A quadcopter's tilting camera cradle hangs between two side supports at the nose; this is the left one. Datum amid the rotors, on the frame's underside; x left, y to the tail, z up, in mm.

- Frame: 44 mm wide at the nose. Its front face is at y -114 and its top at z 18. A chin stands out from the front face and two horns from the top, with their sides at x 12. They hold the M3 threads, at (y, z) = (-111.5, 23) in the left horn and (-118, 0.5) in the chin.
- Top cover: lies on the frame behind this support, with its front edge at y -101. Only a tongue runs on forward, between the two supports, with its side at x 11.8.
- Cradle: side face also at x 12; an 8 mm trunnion at (y, z) = (-134, 17) ends at x 14.8. A hexagonal cap, 14 across flats, is screwed on that end and turns with it.
- An M3 screw with a 9 mm washer, 13.5 behind the trunnion's axis and 12 degrees below the camera's line of sight, clamps the tilt.
- The camera must tilt from 15 to 50 degrees up, and stop there.
- A hard landing pushes up with about 65 N on each support, 33 mm ahead of the trunnion's axis.
- 150 a year.

The landing tries to turn this plate on the frame. Two screws alone would have to hold it, so its rear edge also bears on the frame's front face and a step lies on the frame's top.

The plate is 3.4 mm thick, in PA12, powder printed on the face that the cradle rubs on. The trunnion turns in an 8.2 mm bore.

A curved slot, 3.4 mm wide on a radius of 13.5 mm, lets the clamp screw follow the tilt. Its ends allow for the screw's play, so the screw meets them at 15 and 50 degrees and no separate stop is needed. The 9 mm washer bridges the slot.

The cap is 16.2 mm across its corners, so it turns in a round 16.8 mm recess. The recess floor lies at x 14.5, 0.3 mm below the trunnion's end. The cap therefore seats on the trunnion and doesn't pinch the plate. The frame screws sit in 1 mm counterbores.

The part in build123d (millimetres):

```python
"""Left cheek."""

import math
from functools import cache
from build123d import *

DEPTH = 18  # height of the frame's top
GAP = 0.2  # between prints that go into each other
LEAD_IN = 0.5
M3_CLEAR = 3.4
M3_SINK = 6.2
HALF_L = 114
CHEEK_X, CHEEK_T = 12, 3.4
CHEEK = [(-HALF_L, -5.5), (-135, -5.5), (-147, 6), (-147.5, 20), (-142, 28.5), (-114, 31.5), (-101.4, 32), (-101.4, 26), (-106, 25), (-106, DEPTH), (-HALF_L, DEPTH)]
EAR, EAR_FLARE = [(-116, 31.2), (-108, 27), (-101.4, 26), (-101.4, 32), (-114, 31.5)], 2.6
CHEEK_SCREWS, CHEEK_SINK = [(-111.5, 23), (-118, 0.5)], 1
PIVOT = (-134, 17)
TILT_RANGE = (15, 50)
TRUNNION_D = 8
CAP_X = 14.8
CAP_RECESS = 16.8
CAP_PLAY = 0.3
CLAMP_R, CLAMP_ANGLE = 13.5, 12  # the screws that clamp the tilt lie behind the pivot, this far below the camera's axis
UP = (Align.CENTER, Align.CENTER, Align.MIN)
CUT = Mode.SUBTRACT


def outline(points, radius=0, grow=0):
    """A polygon, grown or shrunk, with round corners."""
    with BuildSketch() as sketch:
        Polygon(*points, align=None)
        if grow:
            offset(amount=grow, kind=Kind.INTERSECTION)
        if radius:
            fillet(sketch.vertices(), radius)
    return sketch.sketch


def prism(sketch, start, end, plane=Plane.XY, mode=Mode.ADD):
    """Extrudes a sketch between two heights over a plane."""
    return extrude(plane.offset(start) * sketch, amount=end - start, dir=plane.z_dir, mode=mode)


def rounds(places, d, start, end, plane=Plane.XY, mode=Mode.ADD):
    """Round bosses, or holes, between two heights over a plane."""
    with Locations(plane.offset(min(start, end))), Locations(*places):
        Cylinder(d / 2, abs(end - start), align=UP, mode=mode)


def bores(places, d, mouth, end, plane=Plane.XY, lead=LEAD_IN):
    """Holes with a lead-in at their mouth."""
    rounds(places, d, mouth, end, plane, CUT)
    radii = (d / 2 + lead, d / 2) if end > mouth else (d / 2, d / 2 + lead)
    with Locations(plane.offset(mouth if end > mouth else mouth - lead)), Locations(*places):
        Cone(*radii, lead, align=UP, mode=CUT)


ACROSS = Plane.YZ


def tilt_slot():
    """Its ends stop the clamp screw."""
    play = math.degrees(GAP / CLAMP_R)
    with BuildSketch() as slot:
        with BuildLine(mode=Mode.PRIVATE) as path:
            CenterArc(PIVOT, CLAMP_R, -CLAMP_ANGLE - TILT_RANGE[1] + play, TILT_RANGE[1] - TILT_RANGE[0] - 2 * play)
        SlotArc(path.edge(), M3_CLEAR)
    return slot.sketch


@cache
def make_cheek_left():
    """Its rear edge and its step lie on the frame."""
    outer = CHEEK_X + CHEEK_T
    with BuildPart() as cheek:
        prism(outline(CHEEK), CHEEK_X, outer, ACROSS)
        chamfer([e for e in cheek.faces().sort_by(Axis.X)[-1].edges() if e.center().Y < -115], 1)
        prism(outline(EAR), outer - 1, outer + EAR_FLARE, ACROSS)
        prism(outline([(outer, EAR[0][0]), (outer + EAR_FLARE, EAR[0][0]), (outer + EAR_FLARE, EAR[1][0])]), DEPTH, 40, mode=CUT)  # it flares aft
        rounds([PIVOT], CAP_RECESS, CAP_X - CAP_PLAY, outer, ACROSS, CUT)
        bores([PIVOT], TRUNNION_D + GAP, CHEEK_X, outer, ACROSS, 0.3)
        prism(tilt_slot(), CHEEK_X, outer, ACROSS, CUT)
        rounds([(-135, 2), (-123.5, 23.5)], 2.4, CHEEK_X, outer, ACROSS, CUT)
        prism(outline([(-128.5, -0.5), (-122.5, -2), (-122.5, 4)], 0.6), CHEEK_X, outer, ACROSS, CUT)
        rounds(CHEEK_SCREWS, M3_CLEAR, CHEEK_X, outer, ACROSS, CUT)
        rounds(CHEEK_SCREWS, M3_SINK, outer - CHEEK_SINK, outer + 3, ACROSS, CUT)
    return cheek.part


result = make_cheek_left()
```
